A welding robot's base joint is driven through a hollow reducer, and the harness rises through its middle. This part keeps the harness off the turning input sleeve, and the grease off the harness.

Heights count up from the reducer's underside.
- Harness: four leads in a circle 36 mm across, held at the top by a rubber grip made to suit.
- Turret above: a 48 mm bore from 130 to 142, with a 0.8 mm chamfer at its lower mouth and a flat shoulder round that at 130. The part is carried here.
- Input sleeve: 53 mm bore from 18 to 128, turning at up to 920 rpm.
- Output hub: 50.4 mm bore from 0 to 17.5. An O-ring of 3 mm cord lies in its groove, whose floor is 55 mm across. Hub and turret turn together.
- The harness flexes below the hub, so no sharp edge may touch it.
- 400 a year.

The O-ring sets the outside. At 50 mm, the 3 mm cord has (55 − 50) / 2 = 2.5 mm of room, a squeeze of 17%. That also leaves 1.5 mm all round to the turning sleeve.

A 3 mm wall gives a 44 mm bore, so the 36 mm bundle lies loose. Drawn 6061-T6 tube comes near this size, so little has to be turned off.

The top 12 mm is turned down to 48.08 mm and pressed into the 48 mm bore. The step left at 50 mm stops on the turret's shoulder, which sets the height. But the bore's chamfer opens to 49.6 mm, so the step bears on a ring only 0.2 mm wide, which deburring can take away. That chamfer must come down to 0.5 mm before the turret is made; the ring is then 0.5 mm wide. The model below has only the tube, not the turret, so it lacks this change. With a rigid turret the press would hold about 2 kN, far more than the weight of four leads, so no screw or ring is needed.

The tube is 148 mm long and ends 6 mm below the hub, so the leads bend clear of the steel. Its bore is chamfered 1 mm at the top, where the grip holds them off the edge. At the bottom the leads rub on the mouth as the joint turns, and such a chamfer would leave two corners of 135° there, so the bore is rounded to a smooth 1.5 mm radius instead. The 3 mm wall has room for that beside the outer chamfer, with 0.3 mm left flat between them. The outer chamfer of 1.2 mm at the bottom leads it through the O-ring.

The part in build123d (millimetres):

```python
"""J1 guard tube. Heights here count from the floor; the reducer's underside is at 86."""

import math
from build123d import *

def rounded(points, closed=True):
    """Edges through points (u, v) or (u, v, size): a size above 0 is a radius, one under 0 a chamfer."""
    marks = []
    for k, point in enumerate(points):
        at = Vector(*point[:2])
        if len(point) < 3:
            marks.append((at, at, None))
            continue
        back, on = ((Vector(*points[(k + step) % len(points)][:2]) - at).normalized() for step in (-1, 1))
        reach = -point[2] if point[2] < 0 else point[2] / math.tan(math.radians(back.get_angle(on)) / 2)
        marks.append((at + back * reach, at + on * reach, -back if point[2] > 0 else None))
    edges = []
    for k, (start, end, heading) in enumerate(marks):
        if start != end:
            edges.append(Edge.make_tangent_arc(start, heading, end) if heading else Edge.make_line(start, end))
        if (closed or k + 1 < len(marks)) and (marks[(k + 1) % len(marks)][0] - end).length > 1e-5:
            edges.append(Edge.make_line(end, marks[(k + 1) % len(marks)][0]))
    return edges


def shape(points):
    face = Face(Wire(rounded(points)))
    return face if face.normal_at().Z > 0 else -face


def turned(profile, on=Plane.XY, about=(0, 0), mode=Mode.ADD):
    """Revolves a profile of (radius, height) about the normal of a plane."""
    centre = on.from_local_coords(about)
    revolve(Plane(centre, x_dir=on.x_dir, z_dir=-on.y_dir) * shape(profile), Axis(centre, on.z_dir), mode=mode)


J1_TUBE, J1_TUBE_BORE, J1_TUBE_Z, J1_TUBE_SEAT, J1_TUBE_STEP = 50, 44, (80, 228), 48, 216
J1_PRESS = 0.08
J1_GUARD = [(J1_TUBE_BORE / 2, J1_TUBE_Z[0], 1.5), (J1_TUBE / 2, J1_TUBE_Z[0], -1.2), (J1_TUBE / 2, J1_TUBE_STEP), ((J1_TUBE_SEAT + J1_PRESS) / 2, J1_TUBE_STEP), ((J1_TUBE_SEAT + J1_PRESS) / 2, J1_TUBE_Z[1], -0.5), (J1_TUBE_BORE / 2, J1_TUBE_Z[1], -1)]

with BuildPart() as tube:
    turned(J1_GUARD)

result = tube.part
```
